Please draw the fork on the end of an actuator's rod; we build 300 a year. Take the cross pin's centre as datum.

The pin is 15 mm in diameter, 50 mm long, with circlip grooves whose inner faces lie 44 mm apart. The shaft it joins has an eye of 17 mm radius, 22 mm wide over its bush flanges. Behind the eye the shaft is 19 mm thick as far as 27 mm from the pin, then widens evenly to 32 mm at 42 mm. The rod may lean up to 34° toward this shaft from square.

The rod is hollow, threaded M22 × 1.5, and enters 15 mm past a jam nut that bears at 50 mm. It may go 0.75 mm deeper when set. A screw moves inside the hollow rod like a plunger, and the air must get out. Load is 6,780 N, push or pull.

Leaning decides the slot's depth. At 34° the shaft's axis passes 14.4 mm from the bevelled edge of a slot floor 28 mm above the pin, where the shaft's radius is about 10.9 mm. That leaves 3.5 mm. With the floor at 22 mm, the edge would be only 9.2 mm from the axis and would strike the neck.

The fork is milled from C45 and blackened. It is 34 × 44 mm, rounded at 17 mm about the pin, with a 22.15 mm slot. Each ear is 10.9 mm thick with 9.5 mm of metal either side of the bore, so at full pull it sees 6,780 / (2 × 10.9 × 19) = 16 MPa. The slot's root has 6.5 mm radii.

The M22 × 1.5 thread is 16.5 mm deep, for 15 mm of rod and its setting. The hole ends 2.5 mm above the slot, so its bottom is milled flat: the point of a 20.5 mm drill is about 6 mm long and would break through. A 2.5 mm cross hole near its bottom lets the rod's air out to one side.

The model, in CadQuery:

```python
"""Rod fork."""

import cadquery as cq

LEAD_IN = 0.5
EYE_W = 20
PIN_BORE = 15
EYE_FLANGE_T = 1
FORK_W, FORK_R, FORK_ROOT_R, FORK_LEAD_IN = 44, 17, 6.5, 0.8
FORK_GAP = EYE_W + 2 * EYE_FLANGE_T + 0.15
ROD_THROAT = 28
ROD_FORK_L = 50
ROD_M = 22
ROD_PITCH = 1.5
ROD_VENT_D, ROD_VENT_AT = 2.5, 32  # in the rod fork
ROD_TAP = 16.5
ROD_DRILL = 19.5
TAP_DRILL = {ROD_M: ROD_M - ROD_PITCH}


def fork_head(length, throat):
    """Two ears about the pin, which lies along y; the shank runs to z = length, and the eye comes in from +x."""
    head = (
        cq.Workplane("XZ", origin=(0, FORK_W / 2, 0))
        .moveTo(-FORK_R, length)
        .lineTo(-FORK_R, 0)
        .threePointArc((0, -FORK_R), (FORK_R, 0))
        .lineTo(FORK_R, length)
        .close()
        .moveTo(0, 0)
        .circle(PIN_BORE / 2)
        .extrude(FORK_W)
        .edges(cq.selectors.RadiusNthSelector(0))
        .chamfer(LEAD_IN)
    )
    slot_h = throat + 2 * FORK_R
    slot = cq.Sketch().rect(FORK_GAP, slot_h).vertices().fillet(FORK_ROOT_R).reset()
    mouth = cq.Workplane("YZ", origin=(FORK_R - FORK_LEAD_IN, 0, throat - slot_h / 2))
    return (
        head
        .cut(mouth.placeSketch(slot).extrude(-2 * FORK_R))
        .cut(mouth.placeSketch(slot).extrude(2 * FORK_LEAD_IN, taper=-45))
    )


vent = cq.Workplane("YZ").center(0, ROD_VENT_AT).circle(ROD_VENT_D / 2).extrude(FORK_W)

fork = (
    fork_head(ROD_FORK_L, ROD_THROAT)
    .faces(">Z").workplane(origin=(0, 0, 0))
    .circle(ROD_M / 2).cutBlind(-ROD_TAP)
    .faces(">Z").workplane(origin=(0, 0, 0))
    .circle(TAP_DRILL[ROD_M] / 2).cutBlind(-ROD_DRILL)
    .cut(vent)
)

result = fork
```
